Toothed belts wander sideways. On two small pulleys in a robot arm, a ring at each end of the teeth has to keep them on. That makes four per robot, 6,000 a year, all alike please.

Both pulleys have hubs of 15.54 mm beside their teeth. Measured from the pulley's axis, the back of the running belt lies at 10.5 mm on one pulley and 14.1 mm on the other. At one end of the larger pulley, another wheel turns with it, 1.5 mm from the end of the teeth.

The belt only brushes the ring. The ring must stay put for the belt's life without screws, at up to 4,500 rpm.

One ring has to serve two belts, so the larger one sets the outside. With 28 mm it reaches a radius of 14 mm, practically level with that belt's back and well above the smaller belt.

The bore is 15.5 mm. On the 15.54 mm hub that is a 0.04 mm press, which holds a ring that carries only light side rubbing. It seats against the tooth ends, so its position needs no gauge.

Thickness is 1 mm. In the tight place, 1.5 mm from tooth end to the next wheel, this leaves 0.5 mm.

I turn the rings from 6061 bar. The bore decides whether they hold, and on the lathe it is cut true to the face in the same chucking. Stamping would need a tool and a second step for that bore.

The model, in CadQuery:

```python
"""Small guide ring."""

import cadquery as cq

SMALL_HUB = 15.5
RING_T = 1
SMALL_RING = 28

outside = SMALL_RING
inside = SMALL_HUB
height = RING_T

result = cq.Workplane("XY").circle(outside / 2).circle(inside / 2).extrude(height)
```
